- Front end of a servo motor: carries the front bearing and bolts the motor to its machine.
- Datum: mounting face z = 0, shaft axis at the centre, y up, z rearward.
- Machine: pad 126 mm square; socket for a 110 j6 spigot, 4 mm deep; four M8 x 20 screws on a 130 mm circle, on the diagonals, put in from behind with 16 mm washers.
- Bearing: 52 mm outside, z = 12.5 to 27.5, free to slide; ahead of it a wave spring and a 52 mm bore circlip, its front at z = 8.
- Stator: meets at z = 41; 126 mm square, corners recessed to 39 mm from the axis; centring hole 112 mm, 2 mm deep. Four M5 screws at (55, 31.5) and its quarter turns, tips at z = 8. An 8 mm pin at (-31.5, -55) enters 7 mm.
- Winding: radius 36.8 to 50.6, from z = 24 back.
- Loads: 1,000 N across the bearing, 35 N m.
- Splashes; 10,000 a year.

The bearing, spigot and stator must share one axis, while the rest is a hollow shell round the winding. I die-cast it in A380 and turn the faces that locate: mounting face, spigot, 52 mm bearing seat, joint face and register.

The washers settle the corners. A recess 39 mm from the axis, with its 10 mm root radius, leaves 5.7 mm beside a screw's axis, and a washer needs 8. Four scoops, formed by slides, give 8.5 mm. They run from the 9 mm flange to z = 38, so an M8 x 20 screw with its head, 28 mm long, goes in. The wall behind them is about 2.6 mm.

A dish in the front, 104 mm across with its floor 6 mm behind the mounting face, avoids a solid lump inside the spigot. Eight ribs, about 3 mm thick at the foot, tie the bearing hub to the walls.

Four lugs turned to 111.9 mm centre the stator within 0.05 mm. The M5 threads start deep, at z = 19, and give 11 mm of engagement.

The part in CadQuery (millimetres):

```python
"""Front shield."""

import math
import cadquery as cq

HALF = 63                        # half the square
NOTCH, NOTCH_R, EDGE_R = 39, 10, 6      # corner recesses: their walls from the axis, root and edge radius
FRONT_LEN = 41
DRAFT, CORE_DRAFT, PIN_DRAFT = 0.75, 1.4, 1.5   # outside, inside, on core pins
STOCK = 0.5                              # on faces that are machined
WALL, ROOM_ROOT, ROOM_FILLET = 4, 12.5, 2
ROOM_NOTCH, SCREW_BOSS_D = 34.5, 11.6    # inside of the corner recesses, 3 clear of the end turns
REGISTER_D, REGISTER_H, REGISTER_PLAY, REGISTER_W = 112, 2, 0.1, 8      # four lugs of this width
LOBE = (55, 31.5)                        # screw places beside the corner recesses
TIE_HOLES = [(LOBE[0], LOBE[1]), (-LOBE[1], LOBE[0]), (-LOBE[0], -LOBE[1]), (LOBE[1], -LOBE[0])]
SPARE_HOLES = [(-x, y) for x, y in TIE_HOLES]
STACK_DOWEL = SPARE_HOLES[3]
DOWEL_D = 8
DOWEL_LEN = 14
LEAD_IN = 0.5
TAP_DRILL = {3: 2.5, 4: 3.3, 5: 4.2, 8: 6.8}
FLANGE_T, FLANGE_D, FLANGE_EDGE_R = 9, 156, 1.5
SPIGOT_D, SPIGOT_H = 110, 3.5
BOLT_CIRCLE, BOLT_HOLE = 130, 9
SCOOP_D, SCOOP_END, SCOOP_FILLET = 21, 38, 2.5
SCOOP_DEPTH = 8.5                        # from the hole's axis to the root: room for an M8 washer (ISO 7089)
SCOOP_ARC, SCOOP_BLEND, SCOOP_FLARE = 70, 10, 40     # its flanks run out into the walls of the corner recess: the root's arc to each side, the blend's radius, the angle from the diagonal
DISH_D, DISH_DEPTH, DISH_FILLET = 104, 6, 4
HUB_D, HUB_FACE, MOUTH_D = 63, 2.5, 50
HUB_END, RIB_END, RIB_T, DISH_WALL, FLANGE_WEB = 29, 17, 3.5, 3.5, 4.5
FRONT_CLIP_AT = 8
TIE_WAY, TIE_THREAD_AT, TIE_TAP, TIE_DRILL = 7, 19, 13, 15      # the tie screws' threads lie deep
FRONT_BEARING = (25, 52, 15, 33.6)
CLIP_52 = (52, 55, 2, 2.15, 4.7, 6.7)                                                                # DIN 472


def slope(degrees):
    return math.tan(math.radians(degrees))


def polar(radius, degrees):
    return radius * math.cos(math.radians(degrees)), radius * math.sin(math.radians(degrees))


def level(z):
    return cq.Workplane("XY", origin=(0, 0, z))


def inside(reach):
    """Selects what lies within a square of this half width."""
    return cq.selectors.BoxSelector((-reach, -reach, -1), (reach, reach, 1))


def cross(half, notch, root):
    """A square with four recessed corners, rounded at their roots."""
    return (
        cq.Sketch()
        .rect(2 * half, 2 * notch)
        .rect(2 * notch, 2 * half)
        .clean()
        .vertices(inside(notch + 1))
        .fillet(root)
        .reset()
    )


def outline():
    """The body's section: a square with four recessed corners."""
    return cross(HALF, NOTCH, NOTCH_R).vertices(">X or <X or >Y or <Y").fillet(EDGE_R).reset()


def room(bosses, inset=0):
    """The room inside the shield, less inset all round: it follows the outside, less a boss at each screw and at the pin."""
    return (
        cross(HALF - WALL - inset, ROOM_NOTCH - inset, ROOM_ROOT + inset)
        .push(bosses)
        .circle(SCREW_BOSS_D / 2 + inset, mode="s")
        .reset()
        .clean()
        .vertices(-inside(ROOM_NOTCH + ROOM_ROOT + 0.5))
        .fillet(ROOM_FILLET - inset)
        .reset()
    )


def room_core(bosses, bottom, top):
    """The core of the room: its sides lean in toward the bottom."""
    height = top - bottom
    return (
        level(bottom)
        .placeSketch(
            room(bosses, height * slope(CORE_DRAFT)),
            room(bosses).moved(cq.Location((0, 0, height))),
        )
        .loft(ruled=True)
    )


def register_lug(z):
    """A lug on the corner wall, with stock, on +x; the room's core gives it its inner face."""
    def section(inset):
        return (
            cq.Sketch()
            .rect(4 + 2 * STOCK - 2 * inset, REGISTER_W - 2 * inset)
            .vertices()
            .fillet(1 - inset)
            .reset()
        )

    return (
        cq.Workplane("XY", origin=(REGISTER_D / 2 - 2, 0, z))
        .placeSketch(section(0), section(REGISTER_H * slope(3)).moved(cq.Location((0, 0, REGISTER_H))))
        .loft(ruled=True)
    )


def turned(*points):
    """A half section (radius, z), revolved about z."""
    return cq.Workplane("XZ").polyline(points).close().revolve(360, (0, 0, 0), (0, 1, 0))


def rounded_turned(*points):
    """A half section whose corners (radius, z, fillet) are rounded, revolved about z."""
    corners = [p[:2] for p in points]
    section = cq.Sketch().polygon(corners + corners[:1])
    for r, z, radius in [p for p in points if len(p) == 3]:
        section = section.vertices(cq.selectors.NearestToPointSelector((r, z, 0))).fillet(radius).reset()
    return cq.Workplane("XZ").placeSketch(section).revolve(360, (0, 0, 0), (0, 1, 0))


def cored(places, d, top, depth):
    """Cored holes from top down, with the draft of their pins."""
    pin = cq.Solid.makeCone(
        d / 2, d / 2 - depth * slope(PIN_DRAFT), depth, cq.Vector(0, 0, top), cq.Vector(0, 0, -1)
    )
    return cq.Workplane("XY").pushPoints(places).eachpoint(lambda loc: pin.moved(loc))


def tapped(thread, full, drilled):
    """A blind tapped hole with its drill point, from z = 0 down."""
    core = TAP_DRILL[thread] / 2
    return turned((0, 0), (thread / 2, 0), (thread / 2, -full), (core, -full), (core, -drilled), (0, -drilled - core * slope(20)))


def reamed(d, full):
    """The reamed mouth of a cored hole, from z = 0 down; the drill runs on past the reamer."""
    core = d / 2 - 0.1
    return turned((0, 0), (d / 2 + 0.3, 0), (d / 2, -0.3), (d / 2, -full), (core, -full), (core, -full - 1), (0, -full - 1 - core * slope(20)))


def scoop():
    """The scoop behind a flange hole, open toward +x; a slide of the die forms it."""
    axis, r, reach = BOLT_CIRCLE / 2 - SCOOP_DEPTH + SCOOP_D / 2, SCOOP_D / 2, 8
    cx, cy = polar(r + SCOOP_BLEND, 180 - SCOOP_ARC)

    def on_blend(degrees):
        x, y = polar(SCOOP_BLEND, degrees)
        return axis + cx + x, cy + y

    def across(point):
        return point[0], -point[1]

    root = on_blend(-SCOOP_ARC)
    blend = on_blend((SCOOP_FLARE - 90 - SCOOP_ARC) / 2)
    flank = on_blend(SCOOP_FLARE - 90)
    dx, dy = polar(reach, SCOOP_FLARE)
    end = (flank[0] + dx, flank[1] + dy)
    cut = (
        level(FLANGE_T)
        .moveTo(*across(end))
        .lineTo(*across(flank))
        .threePointArc(across(blend), across(root))
        .threePointArc((axis - r, 0), root)
        .threePointArc(blend, flank)
        .lineTo(*end)
        .close()
        .extrude(SCOOP_END)
    )
    # the roof opens out for draft; the floor is the screw's seat and stays flat
    rise, top = 20 * slope(PIN_DRAFT), FLANGE_T + SCOOP_END + 1
    roof = (
        cq.Workplane("XZ")
        .polyline([(axis - 20, SCOOP_END - rise), (axis + 20, SCOOP_END + rise), (axis + 20, top), (axis - 20, top)])
        .close()
        .extrude(30, both=True)
    )
    return cut.cut(roof).faces(">Z").edges("not >X").fillet(SCOOP_FILLET)


def cast_front_shield():
    floor, back = DISH_DEPTH + DISH_WALL, FRONT_LEN + STOCK
    tip, hub, dish, mouth = -SPIGOT_H - STOCK, HUB_D / 2, DISH_D / 2, MOUTH_D / 2 - STOCK
    thick = FLANGE_T + STOCK
    disc = cq.Solid.makeCone(FLANGE_D / 2, FLANGE_D / 2 - thick * slope(DRAFT), thick, cq.Vector(0, 0, -STOCK))
    shield = (
        level(-STOCK)
        .rect(2 * HALF, 2 * HALF)
        .extrude(thick, taper=DRAFT)
        .intersect(cq.Workplane(obj=disc))
        .faces(">Z")
        .edges("%CIRCLE")
        .fillet(FLANGE_EDGE_R)
    )
    shield = shield.union(level(-STOCK).placeSketch(outline()).extrude(back + STOCK, taper=DRAFT))
    # register lugs, room, bearing hub with its ribs, and the cored holes of tie screws and dowel
    for angle in (45, 135, 225, 315):
        shield = shield.union(register_lug(back).rotate((0, 0, 0), (0, 0, 1), angle))
    shield = shield.cut(room_core([*TIE_HOLES, STACK_DOWEL], FLANGE_WEB, back + REGISTER_H))
    shield = shield.union(
        rounded_turned((0, 0), (dish + DISH_WALL, 0), (dish + DISH_WALL - 0.6, floor, DISH_FILLET + DISH_WALL), (hub - 1, floor, 1.5), (hub - 1.8, HUB_END, 1), (0, HUB_END))
    )
    for start, wall in ((45, SPIGOT_D / 2), (0, HALF - WALL + 1)):
        shield = shield.union(
            level(FLANGE_WEB)
            .polarArray((hub - 3 + wall) / 2, start, 360, 4)
            .rect(wall - hub + 3, RIB_T)
            .extrude(RIB_END - FLANGE_WEB, taper=3)
        )
    shield = (
        shield.cut(cored(TIE_HOLES, TIE_WAY, back, back - TIE_THREAD_AT))
        .cut(cored(TIE_HOLES, TAP_DRILL[5] - 0.5, TIE_THREAD_AT, TIE_DRILL - 1))
        .cut(cored([STACK_DOWEL], DOWEL_D - 0.6, back, back - DISH_DEPTH))
    )
    # spigot, dish and cored bore
    shield = shield.union(turned((0, -STOCK), (SPIGOT_D / 2 + STOCK + 0.2, -STOCK), (SPIGOT_D / 2 + STOCK, tip), (0, tip)))
    shield = shield.cut(
        rounded_turned((0, tip), (dish, tip), (dish - 0.6, DISH_DEPTH, DISH_FILLET), (hub + 0.4, DISH_DEPTH, 1.5), (hub, HUB_FACE - STOCK),
                       (mouth, HUB_FACE - STOCK), (mouth - 0.3, FRONT_CLIP_AT + 1), (FRONT_BEARING[1] / 2 - 2 * STOCK, FRONT_CLIP_AT + 1),
                       (FRONT_BEARING[1] / 2 - 0.3, HUB_END), (0, HUB_END))
    )
    cut = scoop()
    for angle in (45, 135, 225, 315):
        shield = shield.cut(cut.rotate((0, 0, 0), (0, 0, 1), angle))
    return shield


seat, mouth, spigot, register = FRONT_BEARING[1] / 2, MOUTH_D / 2, SPIGOT_D / 2, (REGISTER_D - REGISTER_PLAY) / 2
groove, groove_end, lug = CLIP_52[1] / 2, FRONT_CLIP_AT + CLIP_52[3], FRONT_LEN + REGISTER_H - 0.2
shield = cast_front_shield()
# mounting face and spigot
shield = shield.cut(
    turned((45, -6), (45, -SPIGOT_H), (spigot - LEAD_IN, -SPIGOT_H), (spigot, -SPIGOT_H + LEAD_IN), (spigot, 0), (85, 0), (85, -6))
)
# hub face, mouth, circlip groove and bearing seat H6
shield = shield.cut(
    turned((0, 0), (HUB_D / 2 + 2, 0), (HUB_D / 2 + 2, HUB_FACE), (mouth + LEAD_IN, HUB_FACE), (mouth, HUB_FACE + LEAD_IN), (mouth, FRONT_CLIP_AT),
           (groove, FRONT_CLIP_AT), (groove, groove_end), (seat, groove_end), (seat, HUB_END - 1), (seat + 1, HUB_END), (0, HUB_END))
)
# joint face and register
shield = shield.cut(
    turned((45, lug + 2), (45, lug), (register - LEAD_IN, lug), (register, lug - LEAD_IN), (register, FRONT_LEN), (85, FRONT_LEN), (85, lug + 2))
)
shield = shield.cut(level(0).polarArray(BOLT_CIRCLE / 2, 45, 360, 4).circle(BOLT_HOLE / 2).extrude(FLANGE_T + 1))
for x, y in TIE_HOLES:
    shield = shield.cut(tapped(5, TIE_TAP, TIE_DRILL).translate((x, y, TIE_THREAD_AT)))
shield = shield.cut(reamed(DOWEL_D, DOWEL_LEN / 2).translate((*STACK_DOWEL, FRONT_LEN)))

result = shield
```
